The largest plate of an adjustable dumbbell is an iron core in a skin. This is the skin: 120,000 a year. It must not clang, or scratch wooden floors. Datum: plate axis, y up; z outward from the face nearest the hand.

- Core: radius 102.8, z 2.2 to 29.8, slot 34.4 wide and open upward; foot 92.8 below the axis.
- Core hollows: inner one to z 20.2, outer one to z 25.5.
- Tray pocket: floor 95 below the axis, 32.6 wide; 45° sides touching a radius of 105.3. The plate must stand upright in it.
- These leave upward when the plate stays behind: a 28.6 mm hub and a 27 mm beam in the slot; a housing of radius 59 reaching z 17, with a steel disc, of radius 53.5 over its teeth, standing out of it to z 17.7; an outer disc of radius 42 reaching back to z 28.6.
- A tray block 40 wide rises below the housing, to 54.5 below the axis.
- A hook, 34 wide, is screwed to the core 21 to 36.6 below the axis.

Polypropylene is quiet and soft on floors, and can be injected straight over the core. The skin is 2.2 mm thick on the faces and 2.5 mm on the outer recess floor.

The slot is 30 mm wide, 0.7 mm clear of the hub on each side. The inner hollow has a radius of 61.5 mm and is 18 mm deep, which leaves the housing 2.5 mm around and the steel disc 0.3 mm at the end. It flares toward the top, and a 47 mm way leads down for the tray's block. The outer recess is 4 mm deep and open upward, so the disc can leave.

A 32 mm thickness gives 0.3 mm of play on each side in the pocket, and a level foot keeps the plate upright. The rim is widest at z 22 and falls away both ways, so a two-part mould opens. The rim grooves are 0.7 mm steps for the same reason. Only the level foot has no draft: its mould wall, up to 22 mm deep, must be polished along the draw, and the skin shrinks away from it toward the core. A window leaves the hook's seat bare. The mould's pins, which hold the core, leave other bare spots.

CAD program (FreeCAD, mm):

```python
"""Plate skin A."""

import FreeCAD as App
import Part
from FreeCAD import Vector
from math import acos, atan, atan2, cos, degrees, radians, sin, sqrt, tan

DRAFT = 1
PLAY = 0.2
THICK, RADIUS, FOOT, RECESS, PARTING, SKIN = 32, 105, 95, 4, 22, 2.2
SLOT_W, HORN_R, EDGE_R, CROWN_R, RIM_TAPER, RIM_DRAFT = 30, 18, 2.5, 8, 17, 2
RECESS_R, RECESS_BLEND = 44, 7
FOOT_EDGE = 2
NEST_R, NEST_DEPTH, NEST_FLARE, NEST_BLEND = 61.5, 18, (58, 72), 12  # the housing's room in plate A
GROOVE_DEPTH, GROOVE_W, GROOVE_FROM, GROOVE_PITCH, GROOVE_END = 0.7, 2.4, 4.4, 3.6, 53  # on the rim they are steps, so that they draw
HOOK_T, HOOK_BEND, HOOK_TAB = 2.5, 1.3, 10
HOOK_W, HOOK_TOP, HOOK_DROP, HOOK_CORNER = 34, 21, 36.6, 3
HOOK_KNEE = HOOK_DROP - HOOK_T - HOOK_BEND
HOOK_SCREWS = [(-11, -27), (11, -27)]
LOCATORS, SUPPORT_D, SPRUE_Y = [(-29, 28), (29, 28)], 9, -60  # the pins that hold a core in its skin's mould
GATE_W, GATE_SPAN = 32, (-1.6, 2.2)  # the pad on a core's foot, about its widest line
SADDLE_W = 40


def polar(r, angle, x=0, y=0):
    return x + r * cos(radians(angle)), y + r * sin(radians(angle))


def path(start, *steps):
    """A wire from the start. A step is the end of a line, or the middle and the end of an arc."""
    edges, here = [], Vector(*start)
    for step in steps:
        points = [here] + [Vector(*p) for p in step]
        curve = Part.Arc(*points) if len(points) == 3 else Part.LineSegment(*points)
        edges.append(curve.toShape())
        here = points[-1]
    return Part.Wire(edges)


def prism(outline, z0, z1, taper=DRAFT):
    """An outline drawn from z0 to z1, narrowing by the taper. The outline is a function of its inset."""
    inset = abs(z1 - z0) * tan(radians(taper))
    wires = [outline(i).translated(Vector(0, 0, z)) for i, z in ((0, z0), (inset, z1))]
    return Part.makeLoft(wires, True, True)


def level(shape, z):
    """The edges that lie flat at z."""
    edges = []
    for e in shape.Edges:
        first, last = e.ParameterRange
        if all(abs(e.valueAt(t).z - z) < 1e-4 for t in (first, (first + last) / 2, last)):
            edges.append(e)
    return edges


def band(width, low, high, inset=0):
    """A rectangle centred on x, between two heights."""
    x, low, high = width / 2 - inset, low + inset, high - inset
    return Part.makePolygon([Vector(-x, low), Vector(x, low), Vector(x, high), Vector(-x, high), Vector(-x, low)])


def plate_outline(inset):
    r, w, horn = RADIUS - inset, SLOT_W / 2 + inset, HORN_R - inset
    x = SLOT_W / 2 + HORN_R  # the centre of a horn's rounding
    y = sqrt((RADIUS - HORN_R) ** 2 - x**2)
    lean = degrees(atan2(y, x))
    tip_x, tip_y = polar(horn, 90 + lean / 2, x, y)
    end_x, end_y = polar(r, lean)
    return path(
        (w, 0),
        [(w, y)],
        [(tip_x, tip_y), (end_x, end_y)],
        [(0, -r), (-end_x, end_y)],
        [(-tip_x, tip_y), (-w, y)],
        [(-w, 0)],
        [(0, -w), (w, 0)],
    )


def recess_outline(r):
    return path((r, 0), [(r, RADIUS)], [(-r, RADIUS)], [(-r, 0)], [(0, -r), (r, 0)])


def nest_outline(inset, grow=0):
    """Room for the housing, flared toward the horns, and a way down for the tray's saddle: its right half."""
    r, saddle, (start, flare), far = NEST_R + inset, (SADDLE_W + 7) / 2 + inset, NEST_FLARE, 2 * NEST_R
    blend = NEST_BLEND - grow
    turn = -degrees(acos((saddle + NEST_BLEND) / (r + NEST_BLEND)))
    x, y = polar(r + NEST_BLEND, turn)  # the centre of the blend into the saddle's way
    lean = degrees(atan(1 / 3))
    knee = start - NEST_BLEND * tan(radians(lean / 2))
    top = polar(grow, -lean, r + flare / 3, start + flare)
    return path(
        (0, -far),
        [(saddle + grow, -far)],
        [(saddle + grow, y)],
        [polar(blend, 180 + turn / 2, x, y), polar(r + grow, turn)],
        [polar(r + grow, turn / 2), (r + grow, 0)],
        [(r + grow, knee)],
        [polar(blend, 180 - lean / 2, r + NEST_BLEND, knee), polar(blend, 180 - lean, r + NEST_BLEND, knee)],
        [top],
        [(0, top[1])],
        [(0, -far)],
    )


def rim_edges(body):
    """The edges of the faces that meet at the parting line."""
    return [e for f in body.Faces if level(f, PARTING) for e in f.Edges]


def under_foot(skin):
    """The foot is level across the plate's thickness, so that a plate left in the tray stands upright; a core's has draft."""
    low, high = PARTING - THICK, PARTING + THICK
    if not skin:
        return Part.makeBox(2 * RADIUS, FOOT, high - low, Vector(-RADIUS, -2 * FOOT, low))
    y, rise = skin - FOOT, THICK * tan(radians(RIM_DRAFT))
    points = [(y + rise, low), (y, PARTING), (y + rise, high), (2 * y, high), (2 * y, low), (y + rise, low)]
    profile = Part.makePolygon([Vector(-RADIUS, *p) for p in points])
    return Part.Face(profile).extrude(Vector(2 * RADIUS, 0, 0))


def plate_body(skin=0):
    """A plate's outer form; with skin, that of its cast core."""
    thin, edge = min(skin, HOOK_T), 1 if skin else EDGE_R
    floor = THICK - RECESS - (HOOK_T if skin else 0)
    recess = prism(lambda d: recess_outline(RECESS_R + thin / 3 - d), floor, THICK, -degrees(atan(RECESS_BLEND / RECESS)))
    nest = prism(lambda d: nest_outline(thin, -d), NEST_DEPTH + thin, 0, -RIM_DRAFT)
    nest = nest.fuse(nest.mirror(Vector(0, 0, 0), Vector(1, 0, 0))).removeSplitter()
    body = prism(lambda d: plate_outline(skin + d), PARTING, THICK - skin, RIM_TAPER)
    body = body.fuse(prism(lambda d: plate_outline(skin + d), PARTING, thin, RIM_DRAFT))
    body = body.cut(recess).cut(nest)

    rim = rim_edges(body)
    inner = [
        e
        for e in body.Edges
        if not any(e.isSame(other) for other in rim) and abs(e.Vertexes[0].Z - e.Vertexes[-1].Z) < 1e-4
    ]
    body = body.makeFillet(1.6 * edge, inner)
    rim = rim_edges(body)
    body = body.makeFillet(edge, [e for e in rim if sum(e.isSame(other) for other in rim) == 1])
    if not skin:
        body = body.makeFillet(CROWN_R, level(body, PARTING))
    body = body.cut(under_foot(skin))
    if not skin:
        foot = min(body.Faces, key=lambda f: f.CenterOfMass.y)
        body = body.makeFillet(FOOT_EDGE, foot.Edges)
    return body


def hook_outline(grow=0):
    r = HOOK_CORNER + grow
    x, low, high = HOOK_W / 2 - HOOK_CORNER, HOOK_CORNER - HOOK_KNEE, -HOOK_TOP - HOOK_CORNER
    steps = []
    for angle, *centre in ((0, x, high), (90, -x, high), (180, -x, low), (270, x, low)):
        steps.append([polar(r, angle, *centre)])
        steps.append([polar(r, angle + 45, *centre), polar(r, angle + 90, *centre)])
    return path(polar(r, 0, x, low), *steps)


def mould_pins(places, height, way):
    """Sprung pins hold the core from both faces at its horns and wings, and from behind at the hook's seat and the sprue."""
    r = SUPPORT_D / 2
    return Part.makeCompound(
        [
            Part.makeCone(r, r + height * tan(radians(DRAFT)), height, Vector(x, y, PARTING), Vector(0, 0, way))
            for x, y in places
        ]
    )


def plate_form():
    """The skin's outside: rim grooves, the marks of the mould's pins, and a window in which the hook sits on the core."""
    floor, slope = THICK - RECESS, tan(radians(RIM_TAPER))
    grooves = []
    for n in range(2):
        z = THICK - GROOVE_FROM - n * GROOVE_PITCH
        r = RADIUS - (z - PARTING) * slope - GROOVE_DEPTH
        grooves.append([(r, z), (r + 2, z), (r + 2, z + 3), (r - 0.05, z + 3)])
    for inside in (5, 11):
        r = RADIUS - inside
        grooves.append([(r, -1), (r, 0), (r - 0.4, GROOVE_DEPTH), (r - GROOVE_W + 0.4, GROOVE_DEPTH), (r - GROOVE_W, 0), (r - GROOVE_W, -1)])

    form = plate_body()
    origin, axis = Vector(0, 0, 0), Vector(0, 0, 1)
    for points in grooves:
        r, z = points[0]
        half = degrees(acos((NEST_R + 6 if z < 0 else GROOVE_END) / r))
        profile = Part.makePolygon([Vector(px, 0, pz) for px, pz in points + points[:1]])
        groove = Part.Face(profile).revolve(origin, axis, 2 * half)
        for side in (0, 180):
            form = form.cut(groove.rotated(origin, axis, side - half))

    form = form.cut(prism(lambda d: hook_outline(PLAY - d), floor - HOOK_T, THICK, -DRAFT))
    form = form.cut(prism(lambda d: band(HOOK_TAB + 2 * PLAY, -HOOK_DROP - PLAY, -HOOK_TOP - 1, d), floor - HOOK_T, THICK, -DRAFT))

    pairs = LOCATORS + [polar(0.8 * RADIUS, a) for a in (-55, -125)]
    form = form.cut(mould_pins(pairs, THICK + 1 - PARTING, 1))
    return form.cut(mould_pins([*pairs, *HOOK_SCREWS, (0, SPRUE_Y)], PARTING + 1, -1))


def raw_core():
    """A core without its holes: cast iron, 5 thick at least."""
    foot = SKIN - FOOT
    core = plate_body(SKIN)
    for z in GATE_SPAN:
        core = core.fuse(prism(lambda d: band(GATE_W, foot, foot + 1.5, d), PARTING, PARTING + z, DRAFT))
    return core


result = plate_form().cut(raw_core()).removeSplitter()
Part.show(result)
```
